Both end joints of a servo motor's housing close metal on metal and leave a gap of 0.75 ±0.05 mm, which has to keep out water jets at about 120 °C. The faces are 82 mm across with sides crowned R125, and recessed R4.8 round four points on a 90 mm circle, the recess walls leaning 10 degrees; inside, a round register 76 mm across stands at one end, and at the other a 75.6 mm collar with four ears of 2.9 mm radius on an 80 mm circle, 57.5 degrees from level. At the register's end a 3 mm dowel crosses the joint, 41 mm out and in line with one ear. Four M4 screws cross each joint on an 84 mm circle, 32 degrees from level, and 20,000 seals are needed a year.

The gap is fixed by metal, so thickness alone sets the squeeze. FKM sheet of 1 ±0.1 mm gives 0.25 mm, and still 0.1 mm when a thin sheet meets a wide gap. FKM also stands 120 °C.

One shape serves both ends: the 76 mm bore fits the register, and its four bays clear the ears by 0.3 mm. At the end without ears, one bay lets the dowel through. The bays also set the narrowest sealing land, about 1.8 mm between bay and corner recess.

The screw holes are 4.2 mm, close round the M4 shanks, which leaves more rubber beside them. The register or the collar holds the gasket in place while the joint closes. Everything lies in one plane, and one stroke of a steel-rule die cuts it.

The model, in CadQuery:

```python
"""Gasket."""

import math
import cadquery as cq

FRAME = 82
CROWN_R = 125
RECESS_R, RECESS_LEAN = 4.8, 10
EDGE_R = 0.6
MOUNT_PCD = 90
GASKET_T = 1
GASKET_BORE = 76
GASKET_HOLE = 4.2
TIE_PCD, TIE_ANGLE = 84, 32
EAR_PCD, EAR_ANGLE = 80, 57.5
EAR_R = 2.9
EAR_PLAY = 0.3


def tan(degrees):
    return math.tan(math.radians(degrees))


def polar(radius, degrees):
    return radius * math.cos(math.radians(degrees)), radius * math.sin(math.radians(degrees))


def four(pcd, degrees):
    """Four places on a circle, mirrored about both axes."""
    return [polar(pcd / 2, a) for a in (degrees, 180 - degrees, 180 + degrees, -degrees)]


TIE_HOLES = four(TIE_PCD, TIE_ANGLE)
EAR_HOLES = four(EAR_PCD, EAR_ANGLE)


def crowned_square():
    side = FRAME / 2
    offset = CROWN_R - side
    corner = (math.sqrt(2 * CROWN_R**2 - offset**2) - offset) / 2
    return (
        cq.Workplane("XY")
        .moveTo(corner, -corner)
        .threePointArc((side, 0), (corner, corner))
        .threePointArc((0, side), (-corner, corner))
        .threePointArc((-side, 0), (-corner, -corner))
        .threePointArc((0, -side), (corner, -corner))
        .close()
        .extrude(GASKET_T)
    )


RECESS_APEX = polar(MOUNT_PCD / 2 - RECESS_R / math.sin(math.radians(45 + RECESS_LEAN)), 45)[0]


def corner_recess():
    """Room for a mounting screw and its key, along the whole body."""
    far = FRAME / 2 + RECESS_R
    mouth = RECESS_APEX - (far - RECESS_APEX) * tan(RECESS_LEAN)
    return (
        cq.Workplane("XY")
        .polyline([(RECESS_APEX, RECESS_APEX), (far, mouth), (far, far), (mouth, far)])
        .close()
        .extrude(GASKET_T)
        .edges("|Z")
        .edges("<(1,1,0)")
        .fillet(RECESS_R)
    )


def frame_section():
    frame = crowned_square()
    recess = corner_recess()
    for angle in range(0, 360, 90):
        frame = frame.cut(recess.rotate((0, 0, 0), (0, 0, 1), angle))
    return (
        frame.edges("|Z")
        .filter(lambda e: math.hypot(e.Center().x, e.Center().y) > MOUNT_PCD / 2)
        .fillet(EDGE_R)
    )


def eared_circle(d, ear_r, corner_r):
    """A circle with four ears, placed as on the collar."""
    body = cq.Workplane("XY").circle(d / 2).extrude(GASKET_T)
    ear = (
        cq.Workplane("XY")
        .center(EAR_PCD / 2 - ear_r, 0)
        .slot2D(4 * ear_r, 2 * ear_r)
        .extrude(GASKET_T)
    )
    for x, y in EAR_HOLES:
        body = body.union(ear.rotate((0, 0, 0), (0, 0, 1), math.degrees(math.atan2(y, x))))
    return (
        body.edges("|Z")
        .filter(
            lambda e: abs(math.hypot(e.Center().x, e.Center().y) - d / 2) < 0.01
            and abs(e.Center().y) > 1
        )
        .fillet(corner_r)
    )


tie_holes = cq.Workplane("XY").pushPoints(TIE_HOLES).circle(GASKET_HOLE / 2).extrude(GASKET_T)

result = (
    frame_section()
    .cut(eared_circle(GASKET_BORE, EAR_R + EAR_PLAY, 1))
    .cut(tie_holes)
)
```
